Top half of a toy quadcopter's body, arms and motor pods. It is the face of the product, so no screw or mark from its making may show. Datum: craft centre, z = 0 at the seam.

- Lower shell: same seam outline, with 18 mm radius pods. Its lip stands 0.8 mm high, 0.52 mm inside the outline.
- Rotor axes: 106.07 mm out on the diagonals. A 5.1 mm spindle passes upward; blades sweep above z = 30.
- Motors: 8 mm across, z = 0 to 20, 14 mm inboard of each rotor. They need cooling air and must not creep upward.
- Carriers: one in each arm holds the motor and the rotor's bearings. Its 1.2 mm plate lies on the lower shell, z = 0 to 1.2, with ears round the two screws by the rotor and a 5 mm wide tail round the screw at 82 mm. The tail must be held down.
- Slide switch: in the right flank (-x; the front is -y), x = -33.5 to -30, y = -4.25 to 4.25, top at z = 0.65. It drops into the lower shell from above and must be kept down.
- Sixteen 1.4 mm thread-forming screws from below. Per arm: at 41 mm (seat z = 10), at 82 mm (seat z = 1.2), and two 15.4 mm from the rotor axis at ±45° to the arm (seats z = 1.2).
- Lift 0.6 N per arm; half-metre drops at 180 g.
- 100,000 a year.

A large visible shell with many inner details suits injection-moulded ABS. The wall is 0.9 mm to save mass.

The crown and the four motor turrets rise to z = 24, about 6 mm under the blades. Each turret leaves about 3 mm over the motor's tail and has four 2 mm slots for air. Two slim ribs end 0.2 mm above the can, so it cannot work upward. A low collar with an 8.4 mm hole leaves about 1.7 mm round the spindle.

A rib across each boss at 82 mm reaches down to z = 1.2 and holds the carrier's tail. Another in the right flank ends at z = 1.05, so the switch can rise only 0.4 mm.

The screws bite into 2.8 mm bosses, whose tapered pilots are 1.14 to 1.18 mm wide there. The pilots are cored right up to the skin, and the ribs are 0.45 mm thick at their edges and up to about 0.6 mm at the skin. The bosses' walls, though, are about 0.9 mm there, as thick as the skin and well over the usual 60% of it. The two by each rotor also run into the pod's side, where up to 1.9 mm of plastic lies outside the pilot. So on a polished face sinks may show, most of all there. The mould's outer face therefore has a fine matt texture, VDI 3400 no. 24, instead of a polish, to hide them. The turrets' sides lean about 4°, and the skin over 1° from 0.3 mm above the seam, enough to release so fine a texture. The lower shell's designer is asked for the same texture, so that the two match. A texture hides only shallow sinks, so the first mouldings must be checked at the pods' sides.

The rim is rebated 0.4 mm from the outside and 0.9 mm high. That takes the lower shell's lip with 0.12 mm of side play and 0.1 mm above it. The sprue enters inside the crown, where its stub stays hidden.

The part in CadQuery (millimetres):

```python
"""Upper shell."""

import math
import cadquery as cq

ROTOR_PITCH = 150
ARM = ROTOR_PITCH / math.sqrt(2)
ARM_ANGLES = {"front left": -45, "rear left": 45, "rear right": 135, "front right": -135}
WALL = 0.9
DRAFT = 0.6
WALL_ROUND = WALL / 2
ROOT_ROUND = 0.3
POD_R = 18
UPPER_SPRUE = 3.5
DRILL_POINT = 118
NOSE, FLANK, TAIL = 43, 35, 37  # the waist between the arms, from the middle
ARM_RIM = [(62, 11), (76, 8.4), (84, 9.8), (90, 12.6), (96, 15.4), (101, 17.3), (ARM, POD_R)]  # along, half width
RIMS = {
    "nose": [(NOSE / math.sqrt(2),) * 2, (35.5, 24.2), (40.5, 17.9), (48, 13.6), *ARM_RIM],
    "flank": [(FLANK / math.sqrt(2),) * 2, (34, 17.6), (46, 13.4), *ARM_RIM],
    "tail": [(TAIL / math.sqrt(2),) * 2, (35, 19), (47, 13.6), *ARM_RIM],
}
BACK = [(0, 24), (30, 21.7), (55, 16), (75, 12.3), (88, 11.3), (ARM, 15.3)]  # along, height
FULLNESS = 2.1  # 2 is an ellipse
RIM_LEAN = 0.03
STATIONS = [*range(0, 76, 4), *(76 + (ARM - 76) * k / 12 for k in range(13))]
LAP_H = 0.8
LAP_SKIRT = 0.4
TURRET_BASE, TURRET_TOP = (8, 14, 14.8, 5.8), (24, 11.8, 12.4, 4.6)  # height, length, width, corner
TURRET_EDGE, TURRET_DIMPLE = 1.8, 2
VENT_W, VENT_Z, VENT_FROM = 2, 15.5, 4.3
COLLAR_Z, COLLAR_R, COLLAR_ROOT_R, COLLAR_HOLE, COLLAR_LEAN = 18, 5.6, 5.9, 8.4, 6
SMALL = 1.4
SMALL_PILOT = 1.1
EAR_R = 15.4
EAR_ANGLES = (-45, 45)
NECK_SCREW, ROOT_SCREW = 82, 41  # along the arm
ROOT_JOINT = 10  # the root's well rises this far, so that the boss over it is short enough to be cored to the skin
SHOW_RIB = 0.45
SHOW_BOSS = 2 * SMALL
MODULE = 0.35
PINION_TEETH = 10
GEAR_TEETH = 70
MOTOR_X = -MODULE * (PINION_TEETH + GEAR_TEETH) / 2
MOTOR_D = 8
MOTOR_L = 20
PLATE_T = 1.2
KEEPER_GAP = 0.2
SLIDE_DRAFT = 0.5
SLIDE_SWITCH_W = 3.7  # body width
SLIDE_SWITCH_H = 3.5  # body height, along the lever
SWITCH_X, SWITCH_Z = -33.5, -1.2  # in the seam of the right flank


def turn(angle):
    """A turn about the vertical axis."""
    return cq.Location((0, 0, 0), (0, 0, 1), angle)


ARMS = [turn(angle) for angle in ARM_ANGLES.values()]
PODS = [arm * cq.Location((ARM, 0, 0)) for arm in ARMS]
QUARTERS = [(1, -1), (1, 1), (-1, 1), (-1, -1)]
EARS = [(EAR_R * math.cos(math.radians(a)), EAR_R * math.sin(math.radians(a))) for a in EAR_ANGLES]
SHELL_SCREWS = [*EARS, (NECK_SCREW - ARM, 0), (ROOT_SCREW - ARM, 0)]


def slope(degrees):
    return math.tan(math.radians(degrees))


def fair(rows, start=0.0, end=0.0):
    """The cubic spline through rows of (x, y), with the given slopes at its ends."""
    xs, ys = zip(*rows)
    steps = [b - a for a, b in zip(xs, xs[1:])]
    rates = [(b - a) / h for a, b, h in zip(ys, ys[1:], steps)]
    slopes = [start, *rates[1:], end]
    for _ in range(40):
        for k in range(1, len(steps)):
            slopes[k] = (steps[k] * (3 * rates[k - 1] - slopes[k - 1]) + steps[k - 1] * (3 * rates[k] - slopes[k + 1])) / (2 * (steps[k - 1] + steps[k]))

    def value(x):
        k = min(max(sum(a <= x for a in xs) - 1, 0), len(steps) - 1)
        t = (x - xs[k]) / steps[k]
        return (1 - t) ** 2 * ((1 + 2 * t) * ys[k] + t * steps[k] * slopes[k]) + t * t * ((3 - 2 * t) * ys[k + 1] + (t - 1) * steps[k] * slopes[k + 1])

    return value


def peg(d, x, y, z0, z1, draft=DRAFT):
    """A round boss or core pin, d across at z0 and wider by its draft toward z1."""
    height = abs(z1 - z0)
    return cq.Solid.makeCone(d / 2, d / 2 + height * slope(draft), height, cq.Vector(x, y, z0), cq.Vector(0, 0, z1 - z0))


def blade(x0, x1, y0, y1, z0, z1, draft=DRAFT):
    """A rib or a blade of the tool, to size at z0 and wider by its draft toward z1."""
    grow = abs(z1 - z0) * slope(draft)
    tip = [(x0, y0, z0), (x1, y0, z0), (x1, y1, z0), (x0, y1, z0)]
    root = [(x0 - grow, y0 - grow, z1), (x1 + grow, y0 - grow, z1), (x1 + grow, y1 + grow, z1), (x0 - grow, y1 + grow, z1)]
    sides = [(tip[k - 1], tip[k], root[k], root[k - 1]) for k in range(4)]
    faces = [cq.Face.makeFromWires(cq.Wire.makePolygon([cq.Vector(*p) for p in corners], close=True)) for corners in (tip, root, *sides)]
    return cq.Solid.makeSolid(cq.Shell.makeShell(faces))


def sprue_stub(d, z):
    """What the drill leaves of a sprue that hung from the face at z."""
    height = d / 2 / slope(DRILL_POINT / 2)
    drill = cq.Solid.makeCone(d / 2, 0, height, cq.Vector(0, 0, z - height - 0.05), cq.Vector(0, 0, 1))
    return peg(d - 0.1, 0, 0, z - height, z + WALL / 2).cut(drill)


def each(places, shapes):
    return [shape.moved(place) for place in places for shape in shapes]


def blend(body, shapes, radius, cut=False):
    """Joins the shapes to the body, or cuts them from it, and rounds the corners where they meet it."""
    own_edges = cq.Compound.makeCompound([edge for shape in (body, *shapes) for edge in shape.Edges()])
    joined = (body.cut(*shapes) if cut else body.fuse(*shapes)).clean()
    corners = [edge for edge in joined.Edges() if cq.Vertex.makeVertex(*edge.positionAt(0.5).toTuple()).distance(own_edges) > 1e-3]
    return joined.fillet(radius, corners)


def pillars(d, along, z0, z1, draft=DRAFT):
    """A round boss on the middle line of each arm."""
    return [
        peg(d, 0, 0, z0, z1, draft).moved(arm * cq.Location((along, 0, 0)) * turn(math.copysign(90, i * j * (z0 - z1))))
        for arm, (i, j) in zip(ARMS, QUARTERS)
    ]


def half_arm(rim):
    """Rows of points on one side of an arm, each from the spine to the rim, above the seam."""
    half_width, height, waist = fair(RIMS[rim], start=-1), fair(BACK), RIMS[rim][0][0]
    lean = RIM_LEAN ** (1 / (FULLNESS - 1))

    def measures(along, across):
        """How far out a point lies, which section it is on, and how far it lies to the side; near the middle the sections curve into the next arm's."""
        w = min(max((along - 40) / 45, 0), 1)
        curve = (1 - w * w * (3 - 2 * w)) * across**2
        out = math.sqrt(along**2 + curve)
        return out, along**2 - curve, along * across / max(out, 1e-9)

    def point(along, across, on_rim):
        out, section, aside = measures(along, across)
        low, high = waist, ARM
        for _ in range(36):
            middle = (low + high) / 2
            low, high = (middle, high) if measures(middle, half_width(middle))[1] < section else (low, middle)
        share = 1 if on_rim else min(aside / measures(low, half_width(low))[2], 1)
        rise = ((1 - share**FULLNESS * (1 - lean**FULLNESS)) ** (1 / FULLNESS) - lean) / (1 - lean)
        return cq.Vector(along, across, 0 if on_rim else height(out) * rise)

    rows = []
    for spine in STATIONS:
        edge = spine + waist * max(1 - spine / 76, 0) ** 2
        shares = [math.sin(math.pi / 2 * k / 10) for k in range(11)]
        rows.append([point(spine + (edge - spine) * q, half_width(edge) * q, k == 10) for k, q in enumerate(shares)])
    return rows


def half_sections(rim, inset, hand):
    """The section curves of one side of an arm, moved in by inset."""
    rows, curves = half_arm(rim), []
    for i, row in enumerate(rows):
        before, after, points = rows[max(i - 1, 0)], rows[min(i + 1, len(rows) - 1)], []
        for k, p in enumerate(row):
            along = cq.Vector(1, -1, 0) if i == 0 else cq.Vector(1, 0, 0) if i == len(rows) - 1 else (after[k] - p).normalized() + (p - before[k]).normalized()
            across = cq.Vector(0, 1, 0) if k == 0 else cq.Vector(0, 0, -1) if k == 10 else (row[k + 1] - p).normalized() + (p - row[k - 1]).normalized()
            q = p - along.cross(across).normalized() * inset
            points.append(cq.Vector(q.x, hand * q.y, q.z))
        curves.append(cq.Edge.makeSpline(points, parameters=list(range(11))))
    return curves


def half_pod(section):
    """The round end of an arm, turned from the arm's last section."""
    foot = cq.Vector(ARM, 0, 0)
    lines = [cq.Edge.makeLine(section.endPoint(), foot), cq.Edge.makeLine(foot, section.startPoint())]
    profile = cq.Face.makeFromWires(cq.Wire.assembleEdges([section, *lines]))
    return cq.Solid.revolve(profile, 180, foot, foot + cq.Vector(0, 0, 1))


def skin(inset=0.0):
    """The body, arms and pods above the seam as one solid."""
    faces = []
    for rim, angle, hand in (("nose", ARM_ANGLES["front left"], -1), ("tail", ARM_ANGLES["rear left"], 1)):
        inner, outer = half_sections(rim, inset, hand), half_sections("flank", inset, -hand)
        arm = cq.Solid.makeLoft([cq.Wire.assembleEdges([b, a]) for a, b in zip(inner, outer)])
        pod = half_pod((outer if hand > 0 else inner)[-1])
        left = [face.moved(turn(angle)) for face in (*arm.Faces(), *pod.Faces()) if face.geomType() != "PLANE"]
        faces += left + [face.mirror("YZ") for face in left]
    dome = cq.Shell.makeShell(faces)
    seam = cq.Wire.assembleEdges([e for e in dome.Edges() if abs(e.positionAt(0.5).z) < 1e-4 and e.Length() > 1])
    return cq.Solid.makeSolid(cq.Shell.makeShell([*dome.Faces(), cq.Face.makeFromWires(seam)]))


def lap(inset, height):
    """The seam's outline moved in by inset, standing height above the seam."""
    outline = [face for face in skin(inset).Faces() if face.geomType() == "PLANE"][0]
    return cq.Solid.extrudeLinear(outline, cq.Vector(0, 0, height))


def turret(inset):
    """The motor's turret and the low collar that runs from it round the propeller's stem."""
    floors = [
        cq.Sketch()
        .rect(length - 2 * inset, width - 2 * inset)
        .vertices()
        .fillet(corner - inset)
        .moved(cq.Location((MOTOR_X, 0, z - drop)))
        for (z, length, width, corner), drop in ((TURRET_BASE, 3 * inset), (TURRET_TOP, inset))
    ]
    tower = cq.Workplane("XY").placeSketch(*floors).loft().faces(">Z").edges().fillet(TURRET_EDGE - inset)
    outlines = []
    for z in (TURRET_BASE[0] + 1 - inset, COLLAR_Z - inset):
        grow = (COLLAR_Z - z) * slope(COLLAR_LEAN) - inset
        root, tip = COLLAR_ROOT_R + grow / 2 - inset / 2, COLLAR_R + grow
        outlines.append(
            cq.Workplane("XY", origin=(0, 0, z))
            .moveTo(0, tip)
            .lineTo(MOTOR_X, root)
            .lineTo(MOTOR_X, -root)
            .lineTo(0, -tip)
            .threePointArc((tip, 0), (0, tip))
            .close()
            .val()
        )
    collar = cq.Workplane(obj=cq.Solid.makeLoft(outlines)).faces(">Z").edges("not <X").fillet(1 - inset * 0.7)
    return collar.union(tower).val()


def ear_boss(d, z0, z1):
    """A boss at a carrier's ear, drawn out into the pod's wall."""
    boss = cq.Workplane("XY", origin=(EAR_R + 2, 0, z0)).slot2D(4 + d, d).extrude(z1 - z0, taper=-DRAFT)
    return [boss.val().moved(turn(angle)) for angle in EAR_ANGLES]


def upper_outside():
    return blend(skin(), each(PODS, [turret(0)]), WALL_ROUND)


def upper_room():
    roof, neck = BACK[0][1], NECK_SCREW - ARM
    fins = blade(neck - SHOW_RIB / 2, neck + SHOW_RIB / 2, -2.3, 2.3, PLATE_T, roof, SLIDE_DRAFT)  # hold the carrier's tail down
    bosses = [
        *each(PODS, ear_boss(SHOW_BOSS, PLATE_T, roof)),
        *pillars(SHOW_BOSS, NECK_SCREW, PLATE_T, roof, SLIDE_DRAFT),
        *pillars(SHOW_BOSS, ROOT_SCREW, ROOT_JOINT, roof, SLIDE_DRAFT),
    ]
    pilots = [peg(SMALL_PILOT, x, y, roof + 1, 0, 0.1) for x, y in SHELL_SCREWS]
    keeper = blade(-FLANK - 1, SWITCH_X + SLIDE_SWITCH_H, -SHOW_RIB / 2, SHOW_RIB / 2, SWITCH_Z + SLIDE_SWITCH_W / 2 + 0.4, roof, SLIDE_DRAFT)
    motor_keepers = [
        blade(MOTOR_X - SHOW_RIB / 2, MOTOR_X + SHOW_RIB / 2, *sorted((side * (MOTOR_D / 2 - 1.2), side * MOTOR_D)), MOTOR_L + KEEPER_GAP, roof)
        for side in (-1, 1)
    ]
    room = skin(WALL).fuse(*each(PODS, [turret(WALL)])).clean()
    cores = [pilot.intersect(room) for pilot in each(PODS, pilots)]
    room = blend(room, bosses, ROOT_ROUND, cut=True)
    room = room.cut(*each(PODS, [fins, *motor_keepers]), keeper).clean()
    return room.fuse(*cores).clean()


def upper_groove():
    """The rebate in the upper shell's rim, which takes the lower shell's lip."""
    return lap(LAP_SKIRT, LAP_H + 0.1)


def upper_openings():
    """The stem's hole, the turret's four vents and the dimple between them."""
    wide = VENT_W / 2 + 0.2
    vent = (
        cq.Workplane("YZ", origin=(VENT_FROM, 0, 0))
        .moveTo(-VENT_W / 2, VENT_Z + VENT_W / 2)
        .lineTo(-wide, TURRET_TOP[0] + 1)
        .lineTo(wide, TURRET_TOP[0] + 1)
        .lineTo(VENT_W / 2, VENT_Z + VENT_W / 2)
        .threePointArc((0, VENT_Z), (-VENT_W / 2, VENT_Z + VENT_W / 2))
        .close()
        .extrude(5)
    )
    outboard = vent.intersect(cq.Workplane("XY", origin=(0, 0, COLLAR_Z + 0.6)).circle(10).extrude(10))
    vents = [(outboard if abs(a) < 90 else vent).val().moved(cq.Location((MOTOR_X, 0, 0)) * turn(a)) for a in (-135, -45, 45, 135)]
    dimple = peg(TURRET_DIMPLE, MOTOR_X, 0, TURRET_TOP[0] - 0.2, TURRET_TOP[0] + 1, 20)
    return each(PODS, [*vents, dimple, peg(COLLAR_HOLE, 0, 0, COLLAR_Z - 2, COLLAR_Z + 1)])


shell = upper_outside()  # the mould's face for it has a fine matt texture, VDI 3400 no. 24, to hide sinks
shell = shell.cut(upper_room()).clean()
shell = shell.cut(upper_groove()).clean()
shell = shell.cut(*upper_openings()).clean()
shell = shell.fuse(sprue_stub(UPPER_SPRUE, BACK[0][1] - WALL)).clean()

result = cq.Workplane(obj=shell)
```
